- Job: shut the underside of a small servo and clamp its lead against tugs.
- Datum: joint face z 0, y from mid-length, lead end negative.
- The case above is 11.7 x 29.7 mm at the joint, with a 1 mm wall and a round screw boss in each corner.
- Four 1.4 mm screws enter from below at x ±4.4, y ±13.4; their 2.6 mm heads bear on this part.
- The lead has three 1.25 mm cores side by side, centres at z 4.25. It leaves through a 4 mm wide slot in the end wall at y −15, whose top is at z 4.875.
- A 9.4 mm wide circuit board, y −11.2 to 3.4, has its underside at z 4.9. It hangs from above and mustn't be bent, but must be caught if it slips.
- A motor, 10 x 8 mm at y 7.75, reaches down to z 0.2, its tags to z −0.3 and the 0.6 mm wires on them to z −0.4.
- Room below: to z −2, the floor, on which the servo stands by its 0.8 mm high screw heads.
- 50,000 a year, dry bay.

This is a plate with everything standing on its inner face, so a plain two-plate injection mould makes it, in PA6-GF30. The plate is 1.2 mm thick. Its floor is sunk 0.4 mm inside, which clears the motor's tags by 0.1 mm. The wires on them just touch it, and that is a miss: at 0.6 mm they fill the whole gap between motor and floor, so a motor slightly too long pinches them or holds the cover off its joint. `FLOOR_RECESS` must go from 0.4 to 0.6. That clears the wires by 0.2 mm and leaves 0.6 mm of plate, enough for a floor that carries nothing, as the servo stands on its screw heads.

A lip 0.8 mm high locates it in the case with 0.05 mm of play. It steps round the screw bosses and is left out under the motor.

At the lead end a tongue fills the slot and rises to z 3.875. That leaves 1.0 mm for cores of 1.25 mm, so they are squeezed by a fifth when the screws are tight, and no separate clamp is needed.

Four posts reach up beside the walls to z 4.7. They stop 0.2 mm short of the board, so they catch it without loading it.

CAD program (CadQuery, mm):

```python
"""Bottom cover. Heights here count from the floor, 2 mm below the joint face: take 2 off for the brief's z."""

import math
import cadquery as cq

LENGTH = 30
WIDTH = 12
CORNER_R, EDGE_R, DRAFT = 1.0, 0.35, 0.5
WALL = 1.0
BASE_Z = 0.8
FOOT_Z = 2.0
SEAM_Z = 19.3
SCREW_X, SCREW_Y = 4.4, 13.4
SCREW_HOLE_D = 1.55
SCREW_BOSS_R = 1.7
LIP_T = 0.8
LIP_H = 0.8
LIP_PLAY = 0.05
INSIDE_R, LEAD_IN, LEAD_IN_ANGLE, FLOOR_RECESS = 0.25, 0.3, 25, 0.4
OUTPUT_Y = -4.4
MIDDLE_Y = OUTPUT_Y + 6.65
MOTOR_Y = MIDDLE_Y + 5.5
MOTOR_D = 10
MOTOR_FLATS = 8
CORE_D = 1.25
LEAD_Z = 6.25
LEAD_SLOT_W = 3.9
LEAD_SQUEEZE = 0.25  # strain relief
BOARD_Z = 6.9
BOARD_REST_YS = (-9.9, -0.9)
BOARD_POST_L = 2
BOARD_PLAY = 0.2
SLOPE = math.tan(math.radians(DRAFT))
SCREW_PLACES = [(sx * SCREW_X, sy * SCREW_Y) for sy in (-1, 1) for sx in (-1, 1)]
FOOT_WALL = WALL + (SEAM_Z - FOOT_Z) * SLOPE  # from the case's widest outline to its room, at the foot


def lip_block(wall, inset, height):
    """A block that fills the case to just inside its wall, and runs round the screw boss in each corner."""
    boss_r = SCREW_BOSS_R + inset
    bosses = (
        cq.Workplane("XY")
        .rarray(WIDTH, LENGTH, 2, 2)
        .rect(WIDTH - 2 * (SCREW_X - boss_r), LENGTH - 2 * (SCREW_Y - boss_r))
        .extrude(height)
        .edges("|Z")
        .fillet(boss_r)
    )
    return (
        cq.Workplane("XY")
        .rect(WIDTH - 2 * (wall + inset), LENGTH - 2 * (wall + inset))
        .extrude(height)
        .cut(bosses)
    )


def lip(wall):
    """It stands on z = 0, and narrows at the top as a lead-in."""
    outside = (
        lip_block(wall, LIP_PLAY, LIP_H - LEAD_IN)
        .edges("|Z")
        .filter(lambda e: abs(e.Center().x) > SCREW_X + INSIDE_R / 2 or abs(e.Center().y) > SCREW_Y + INSIDE_R / 2)
        .fillet(INSIDE_R)
        .faces(">Z").wires().toPending()
        .extrude(LEAD_IN, taper=LEAD_IN_ANGLE)
    )
    inside = lip_block(wall, LIP_PLAY + LIP_T, LIP_H - LEAD_IN)
    start = inside.faces(">Z").wires().val()
    widening = LEAD_IN * math.tan(math.radians(LEAD_IN_ANGLE))
    end = start.offset2D(widening, "intersection")[0].translate(cq.Vector(0, 0, LEAD_IN))
    lead_in = cq.Workplane(obj=cq.Solid.makeLoft([start, end]))  # its corners stay sharp
    return outside.cut(inside).cut(lead_in)


def motor_block(height, play=0):
    """A circle with two flats, which face the ends of the case."""
    flats = cq.Workplane("XY").rect(2 * MOTOR_D, MOTOR_FLATS + 2 * play).extrude(height)
    return cq.Workplane("XY").circle(MOTOR_D / 2 + play).extrude(height).intersect(flats)


cover = (
    cq.Workplane("XY", origin=(0, 0, BASE_Z))
    .rect(WIDTH, LENGTH)
    .extrude(FOOT_Z - BASE_Z)
    .edges("|Z")
    .fillet(CORNER_R)
    .faces("<Z")
    .edges()
    .fillet(EDGE_R)
)
cover = cover.union(lip(FOOT_WALL).translate((0, 0, FOOT_Z)))

# room for the motor's tags and rear bearing
cover = cover.cut(
    lip_block(FOOT_WALL, LIP_PLAY + LIP_T, FLOOR_RECESS).translate((0, 0, FOOT_Z - FLOOR_RECESS))
)

# the lip is left out under the motor
cover = cover.cut(motor_block(LIP_H, WALL / 2).translate((0, MOTOR_Y, FOOT_Z)))

# tongue that shuts the slot and pinches the lead
tongue = (
    cq.Workplane("XY", origin=(0, -LENGTH / 2 + FOOT_WALL - WALL, FOOT_Z))
    .rect(LEAD_SLOT_W, WALL + 0.1, centered=(True, False))
    .extrude(LEAD_Z - CORE_D / 2 + LEAD_SQUEEZE - FOOT_Z, taper=DRAFT)
)
cover = cover.union(tongue)

# posts that catch the board; they stand clear of it, as it hangs from above
posts = (
    cq.Workplane("XY", origin=(0, 0, FOOT_Z + LIP_H - LEAD_IN))
    .pushPoints([(side * (WIDTH / 2 - FOOT_WALL - LIP_PLAY - LIP_T / 2), y) for side in (-1, 1) for y in BOARD_REST_YS])
    .rect(LIP_T, BOARD_POST_L)
    .extrude(BOARD_Z - BOARD_PLAY - FOOT_Z - LIP_H + LEAD_IN, taper=DRAFT)
)
cover = cover.union(posts)

screw_holes = cq.Workplane("XY").pushPoints(SCREW_PLACES).circle(SCREW_HOLE_D / 2).extrude(FOOT_Z + LIP_H)
result = cover.cut(screw_holes)
```
